On our welding robot the wire spool turns on a fixed 50 mm axle, and a hand knob holds it there. As the spool turns, its drag could unscrew the knob. Put something between them that stops this.

Datum is the axle's end face, which is flush with the spool's hub. The hub has a 50.5 mm bore and a face 76 mm across. The axle has an M10 thread in its centre and a 5 mm dowel 17 mm off centre, standing out 2.7 mm. The knob's face is 26 mm across. A brake spring pushes the spool outward with 64 N; with the knob off, it moves the hub up to 13 mm past the axle's end. The part comes off at every change of spool, by a gloved hand. Make 600 a year.

A pinned washer does it: the spool rubs on the washer, the dowel holds the washer still, and the knob feels only a steady push.

It is a 70 mm disc, which overlaps the 50.5 mm bore by almost 10 mm all round and stays inside the hub's face. With friction of 0.2 at a 30 mm radius, 64 N gives about 0.4 N m, or 23 N on the dowel. That is little for the edge of a 3 mm sheet. The thickness also covers the dowel's 2.7 mm, so nothing stands out beside the knob.

The centre hole is 11 mm for the M10 stud, and the dowel's hole 5.3 mm, so the disc slips on easily once the spool is held in. Until then the hub keeps it clear of the dowel: press disc and spool home against the 64 N, turn the disc until the dowel enters its hole, and only then tighten the knob. A disc clamped on the dowel's tip isn't held, and the drag would reach the knob. Mild steel S235 is cut by laser, tumbled for the gloved hand, and zinc-plated.

The model, in build123d:

```python
"""Spool keeper."""

import math
from dataclasses import dataclass
from build123d import *

LEAD_IN = 0.5
CENTRE = (0, 0)
PITCH = {3: 0.5, 4: 0.7, 5: 0.8, 6: 1, 8: 1.25, 10: 1.5, 12: 1.75, 16: 2}
TAP_DRILL = {3: 2.5, 4: 3.3, 5: 4.2, 6: 5, 8: 6.8, 10: 8.5, 12: 10.2, 16: 14}
CLEARANCE = {3: 3.4, 4: 4.5, 5: 5.5, 6: 6.6, 8: 9, 10: 11, 12: 13.5, 16: 18}
DRILL_POINT = 140


def point(axis, level, spot=CENTRE):
    u, v = spot
    return Vector({"X": (level, u, v), "Y": (u, level, v), "Z": (u, v, level)}[axis[-1]])


def sense(way):
    return -1 if way[0] == "-" else 1


def level_plane(axis, level):
    return {"X": Plane.YZ.offset(level), "Y": Plane.XZ.offset(-level), "Z": Plane.XY.offset(level)}[axis[-1]]


def seat(way, level, spot=CENTRE, turn=0):
    """The place on a face, with its z along the way."""
    return Plane(point(way, level, spot), point(way, 0, (1, 0)), point(way, sense(way))).location * Rot(0, 0, turn)


def outline(corners):
    """The face inside a polygon with rounded corners."""
    spots, ends, edges = [Vector(c[0], c[1]) for c in corners], [], []
    for k, corner in enumerate(corners):
        here = spots[k]
        back, on = (spots[k - 1] - here).normalized(), (spots[(k + 1) % len(spots)] - here).normalized()
        radius, half = corner[2] if len(corner) > 2 else 0, math.radians(back.get_angle(on)) / 2
        ends.append([here + way * (radius / math.tan(half)) for way in (back, on)])
        if radius:
            crown = here + (back + on).normalized() * (radius / math.sin(half) - radius)
            edges.append(Edge.make_three_point_arc(ends[-1][0], crown, ends[-1][1]))
    edges += [Edge.make_line(a[1], b[0]) for a, b in zip(ends, ends[1:] + ends[:1]) if (a[1] - b[0]).length > 1e-6]
    return Face(Wire.combine(edges, 1e-5)[0])


def circle(across, centre=CENTRE):
    return Face(Wire.make_circle(across / 2)).moved(Location(centre))


def as_face(shape):
    return outline(shape) if isinstance(shape, list) else shape


def pad(axis, start, end, shape, draft=0, edge=0, mode=Mode.ADD):
    """An extrusion from one level to another; it narrows by the draft, and its far edge may be rounded."""
    face, way = level_plane(axis, start) * as_face(shape), point(axis, end - start)
    if face.normal_at().dot(way) < 0:
        face = -face
    solid = Solid.extrude(face, way)
    if draft:
        walls = [f for f in solid.faces() if abs(f.normal_at().dot(way.normalized())) < 0.5]
        solid = solid.draft(walls, Plane(point(axis, start), z_dir=way), draft)
    if edge:
        solid = solid.fillet(edge, solid.faces().sort_by(Axis((0, 0, 0), way))[-1].edges())
    return feature(solid, mode)


def spun(profile, axis="Z", centre=CENTRE, mode=Mode.ADD):
    """A body of revolution; the profile's corners are (radius, level)."""
    solid = Solid.revolve(Plane.XZ * outline(profile), 360, Axis.Z)
    return feature(seat("+" + axis, 0, centre, 0 if axis == "Z" else 200) * solid, mode)


def drill(spots, across, start, end, axis="Z"):
    add([pad(axis, start, end, circle(across, s), mode=Mode.PRIVATE) for s in spots], mode=Mode.SUBTRACT)


def feature(solid, mode):
    if mode != Mode.PRIVATE:
        add(solid, mode=mode)
    return solid


@dataclass
class Holes:
    """A pattern of holes: "drill" through, "sink" with a flat floor, "cone" for a countersunk head, "tap" or "ream"."""
    way: str
    level: float
    spots: list
    across: float
    depth: float
    kind: str = "drill"
    blind: bool = True
    fine: float = 0  # the pitch, if it isn't the coarse one

    @property
    def pitch(self):
        return self.fine or PITCH[self.across]

    @property
    def pilot(self):
        if self.fine:
            return self.across - self.fine
        return TAP_DRILL[self.across] if self.kind == "tap" else round(self.across - 0.2, 1)

    @property
    def pilot_depth(self):
        return self.depth + (2 * self.pitch if self.kind == "tap" else 1)

    def solids(self):
        r = self.across / 2
        profile = [(0, 0), (r, 0), (r - self.depth * (self.kind == "cone"), -self.depth), (0, -self.depth)]
        if self.kind in ("tap", "ream") and self.blind:
            core = self.pilot / 2
            tip = core / math.tan(math.radians(DRILL_POINT / 2))
            profile[3:] = [(core, -self.depth), (core, -self.pilot_depth), (0, -self.pilot_depth - tip)]
        hole = spun(profile, mode=Mode.PRIVATE)
        return [seat(self.way, self.level, s) * hole for s in self.spots]

    def threads(self):
        floor = self.level - sense(self.way) * self.depth
        return [{"male": False, "d": self.across, "pitch": self.pitch, "from": list(point(self.way, self.level, s)), "to": list(point(self.way, floor, s))} for s in self.spots if self.kind == "tap"]


@dataclass
class Turned:
    """A turned piece along z from the start; outside and inside are steps (diameter, up to z). Its edges are chamfered."""
    start: float
    outside: list
    inside: list = ()
    edge: float = LEAD_IN
    cones: list = ()  # (z, drop in radius, length), in place of the outer chamfer at that z

    @property
    def end(self):
        return self.outside[-1][1]

    def contour(self, inner=False):
        steps, out = (self.inside, -1) if inner else (self.outside, 1)
        corners, z, cones = [], self.start, {c[0]: c[1:] for c in self.cones if not inner}
        for k, (across, to) in enumerate(steps):
            r = across / 2
            drops = [out * (r - steps[j][0] / 2) if 0 <= j < len(steps) else r for j in (k - 1, k + 1)]
            a, b = (min(self.edge, drop / 2, (to - z) / 3) if drop > 0.3 else 0 for drop in drops)
            (a, rise), (b, fall) = cones.get(z, (a, a)) if a else (0, 0), cones.get(to, (b, b)) if b else (0, 0)
            corners += [(r - out * a, z), (r, z + rise)] if a else [(r, z)]
            corners += [(r, to - fall), (r - out * b, to)] if b else [(r, to)]
            z = to
        return corners or [(0, self.start), (0, self.end)]

    def profile(self):
        return self.contour() + self.contour(True)[::-1]


WING_END = 140
SPOOL_SHEET = 8
SPOOL_AT = 189
SPOOL_WIDTH = 103
FELT, FELT_SQUEEZE = (70, 3), 0.4
SPRING_FITTED = 29
BRAKE_SHEET = 3
FELT_AT = SPOOL_AT - FELT[1] + FELT_SQUEEZE
SPRING_AT = FELT_AT - BRAKE_SHEET - SPRING_FITTED
SPOOL_AXLE = Turned(WING_END + SPOOL_SHEET, [(FELT[0], SPRING_AT), (50, SPOOL_AT + SPOOL_WIDTH)], edge=1)
SPOOL_AXLE_END = Holes("+Z", SPOOL_AXLE.end, [CENTRE], 10, 26, "tap")
KEEPER_DOWEL, KEEPER_DOWEL_SPOT = (5, 12), (17, 0)  # keeps the washer from turning, so that the spool's drag never reaches the knob
KEEPER_HOLES = [(CENTRE, CLEARANCE[SPOOL_AXLE_END.across]), (KEEPER_DOWEL_SPOT, KEEPER_DOWEL[0] + 0.3)]

with BuildPart() as keeper:
    pad("Z", 0, BRAKE_SHEET, circle(FELT[0]))
    for spot, across in KEEPER_HOLES:
        drill([spot], across, 0, BRAKE_SHEET)

result = keeper.part
```
